Each of our breaker's three poles has a bell crank that turns the drive bar's pull into contact lift. Please design its side plate. Two plates stand 26 mm apart on a common hub and swing between cheeks 38 mm apart.

Datum is the pivot:
- Hub ends: 24.05 mm across.
- Drive bar's pin: 9.96 mm, 60 mm from the pivot. Its arm leans 10.4° from vertical with the breaker open, and up to 11.6° the other way when closed.
- Contact's trunnion: 11.98 mm pins. It can only move straight up, on a line 30 mm beside the pivot, from 5.5 mm below to 6.2 mm above. When it is low, the bar's pin leans away from it.

The trunnion presses down with 2,000 N, half on each plate, over 10,000 operations. The mechanism sits in a vented outdoor box at up to 40 °C. We need 9,000 plates a year.

The trunnion moves on a straight line while the plate swings, so its distance from the pivot changes from 30.0 to 30/cos 11.6° = 30.6 mm. A round hole would jam. The eye is a slot 12.1 mm wide, whose end centres lie at 29.8 and 30.8 mm.

The pin touches the slot's flank along a 5 mm line. At 1,000 N that is 200 N/mm, and √(200 × 115,000/(π × 6)) gives about 1,100 MPa. I therefore use C45 and harden the eye by induction.

The bar's arm stands at right angles to the eye's. Its 60 mm against 30 mm halves the load to 500 N at the 10 mm pin hole. A thickness of 5 mm leaves 1 mm to each cheek.

At 9,000 a year the outline is worth a blanking tool. The eye is then broached, the pin's hole reamed, and the 24 mm hub seat ground last for a 0.05 mm press fit. The plate is zinc-plated, and baked because of the hardened eye.

The model, in CadQuery:

```python
"""Crank plate."""

from math import acos, atan2, cos, degrees, dist, radians, sin
import cadquery as cq


def polar(r, angle, at=(0, 0)):
    return (at[0] + r * cos(radians(angle)), at[1] + r * sin(radians(angle)))


def bearing(a, b):
    return degrees(atan2(b[1] - a[1], b[0] - a[0]))


SHORT_ARM = 30
LONG_ARM = 60
CRANK_T = 5
HUB_SEAT = 24
BAR_PIN_D = 10
EYE_SLOT, EYE_ENDS = 12.1, [(0.2 - SHORT_ARM, 0), (-0.8 - SHORT_ARM, 0)]  # the trunnion goes straight up as the crank swings


def arm(a, ra, b, rb):
    """Two round ends and the straight flanks between them, as a plate."""
    way, flank = bearing(a, b), degrees(acos((ra - rb) / dist(a, b)))
    return (
        cq.Workplane("XY")
        .moveTo(*polar(ra, way + flank, a))
        .threePointArc(polar(ra, way + 180, a), polar(ra, way - flank, a))
        .lineTo(*polar(rb, way - flank, b))
        .threePointArc(polar(rb, way, b), polar(rb, way + flank, b))
        .close()
        .extrude(CRANK_T)
    )


eye_middle = ((EYE_ENDS[0][0] + EYE_ENDS[1][0]) / 2, 0)

result = (
    arm((0, 0), 18, (0, -LONG_ARM), 12)
    .union(arm((0, 0), 15, EYE_ENDS[1], 13))
    .faces(">Z")
    .workplane(origin=(0, 0, 0))
    .hole(HUB_SEAT)
    .pushPoints([(0, -LONG_ARM)])
    .hole(BAR_PIN_D)
    .pushPoints([eye_middle])
    .slot2D(dist(*EYE_ENDS) + EYE_SLOT, EYE_SLOT)
    .cutThruAll()
)
```
